This piece holds the common axis of two animatronic eyes and their lids, and carries the servo block behind them. Datum: its own underside, below the midpoint between the eyes; y runs to the rear.

The axis lies at y = 0, z = 27, with eye centres at x = ±38. Each eye's lids need clear room to 19.8 mm on both sides of its centre. On the outer side an M3×8 pivot screw must be locked with its tip 16.1 mm from the eye's centre. On the inner side an M3 screw, locked in the tilting cradle, has to turn; the cradle's cheeks end at x = ±14.75.

The cradle swings ±20°. Its rear lower edge is 27 mm wide, 31 mm behind the axis and 16.2 mm below it. A servo 11.8 mm wide hangs 29.2 mm below the axis.

M3 screws go down into posts at (±64.6, 2) and (±55, 75), and up into the servo block at (±32, 48.7) and (±32, 61.8). Each lid's link pulls to the rear with up to 14 N. Indoor use, 300 a year.

The axis needs four bearing points in line, so all four uprights grow from one floor. Filament printing in PLA, floor down, does this without tooling for 300 a year.

The uprights' faces stand at x = 18.2 and 57.8, exactly 19.8 mm from each eye. The outer upright is 3.9 mm thick and has a low boss to x = 62.1, where the M3×8 seats; its tip then lies at 54.1. That hole is 2.5 mm and grips. The inner upright is 3.3 mm thick with a 3.3 mm hole, and the screw turns in it.

Printed this way, the uprights bend across their layers. Two links give 28 N at 21 mm above the gusset: 588 N mm on a 3.9 × 8 section, or 14 MPa. So the uprights are 8 mm deep, with gussets at their feet.

At 20° the cradle's rear edge is 25.8 mm below the axis, 1.8 mm under the floor's top face. A notch 30 mm wide lets it through; in front, 20 mm is enough for the hanging servo.

The model, in build123d:

```python
"""Frame. Origin under the floor, below the eye axis."""

from build123d import *

EYE_X, EYE_Z = 38, 60
LEAD_IN = 0.3  # at the mouths of pockets and pilot holes
M3_GRIP = 2.5
M3_FREE = 3.3
BASE_T = 3
POST_H = 30
POSTS = [(side * x, y) for x, y in ((64.6, 2), (55, 75)) for side in (-1, 1)]
FRAME_Z, FRAME_T, FRAME_X, FRAME_Y, TAB_X = BASE_T + POST_H, 3, 61.7, (-3.5, 80), 68.5
UPRIGHT_T, UPRIGHT_D, UPRIGHT_OVER, GUSSET = 3.3, 8, 5, 3
NOTCH = [(10, FRAME_Y[0]), (10, 10), (13, 10), (15, 12), (15, 32)]
WINDOW_AT, WINDOW = (-9, 51), (16, 10)
RIB_X, RIB_H, RIB_END = 54.5, 2, 69
BLOCK_SCREWS = [(side * 32, y) for side in (-1, 1) for y in (48.7, 61.8)]
BAY = 19.8  # to each upright
OUTER_PIVOT = 8
PIVOT_TIP = 16.1  # where the lids' pivot screws end when they are tight: through both ears, and 0.6 clear of the eye at full pan
INNER_X, OUTER_X, BOSS_X, BOSS_R = EYE_X - BAY - UPRIGHT_T, EYE_X + BAY, EYE_X + PIVOT_TIP + OUTER_PIVOT, 2.7
LOW = (Align.CENTER, Align.CENTER, Align.MIN)


def block(x, y, z, mode=Mode.ADD):
    """A box between three pairs of limits, in the part being built."""
    with Locations((sum(x) / 2, sum(y) / 2, sum(z) / 2)):
        Box(abs(x[1] - x[0]), abs(y[1] - y[0]), abs(z[1] - z[0]), mode=mode)


def pilot(d, depth):
    """A hole with a lead-in, in the part being built."""
    return CounterSinkHole(d / 2, d / 2 + LEAD_IN, depth, counter_sink_angle=90)


def both_sides(half):
    """An outline from its half on +x."""
    return [*half, *[(-x, y) for x, y in reversed(half)]]


front, rear = FRAME_Y
axis, back = EYE_Z - FRAME_Z, front + UPRIGHT_D
with BuildPart() as frame:
    for side in (-1, 1):
        for x, thick in ((INNER_X, UPRIGHT_T), (OUTER_X, FRAME_X - OUTER_X)):
            with BuildSketch(Plane.YZ.offset(side * x)) as upright:
                with Locations((front, 0)):
                    Rectangle(UPRIGHT_D, axis + UPRIGHT_OVER, align=Align.MIN)
                fillet(upright.vertices().group_by(Axis.Y)[-1], 3)
            extrude(amount=side * thick)
    chamfer([e for face in frame.faces().filter_by(Axis.X) for e in face.edges() if e.center().Z > FRAME_T], LEAD_IN)
    with BuildSketch():
        Polygon(*both_sides([(TAB_X - 2.5, front), (TAB_X, front + 2.5), (TAB_X, 4.5), (FRAME_X, 13), (FRAME_X, rear - 2), (FRAME_X - 2, rear)]), align=None)
        Polygon(*both_sides(NOTCH), align=None, mode=Mode.SUBTRACT)
        with Locations(WINDOW_AT):
            RectangleRounded(*WINDOW, 2, mode=Mode.SUBTRACT)
    extrude(amount=FRAME_T)
    for side in (-1, 1):
        # gussets at the uprights' feet, a pad that stiffens the outer one, and the rib along the edge
        with BuildSketch(Plane.XZ.offset(-front)):
            for x0, x1, spread in ((INNER_X, INNER_X + UPRIGHT_T, GUSSET), (OUTER_X, FRAME_X, 0)):
                Polygon(*[(side * x, FRAME_T + z) for x, z in ((x0 - GUSSET, 0), (x1 + spread, 0), (x1, GUSSET), (x0, GUSSET))[::side]], align=None)
        extrude(amount=-UPRIGHT_D)
        block((side * (FRAME_X - LEAD_IN), side * (FRAME_X + 1)), (front, front + 2.8), (FRAME_T, axis - 4.5))
        with BuildSketch(Plane.XZ.offset(-back)):
            Polygon(*[(side * x, FRAME_T + z) for x, z in ((RIB_X, 0), (FRAME_X, 0), (FRAME_X, RIB_H), (RIB_X + RIB_H, RIB_H))], align=None)
        extrude(amount=back - RIB_END)
        # the outer pivot screw bites in its upright and seats on a boss; the inner one turns in its upright
        with Locations(Plane((side * FRAME_X, 0, axis), z_dir=(side, 0, 0))):
            Cone(BOSS_R + BOSS_X - FRAME_X, BOSS_R, BOSS_X - FRAME_X, align=LOW)
        with Locations(Plane((side * BOSS_X, 0, axis), z_dir=(side, 0, 0))):
            pilot(M3_GRIP, BOSS_X - OUTER_X)
        with Locations(Plane((side * INNER_X, 0, axis), z_dir=(-side, 0, 0))):
            pilot(M3_FREE, UPRIGHT_T)
    with Locations(*[(x, y, FRAME_T) for x, y in POSTS + BLOCK_SCREWS]):
        Hole(M3_FREE / 2, FRAME_T)

result = frame.part
```
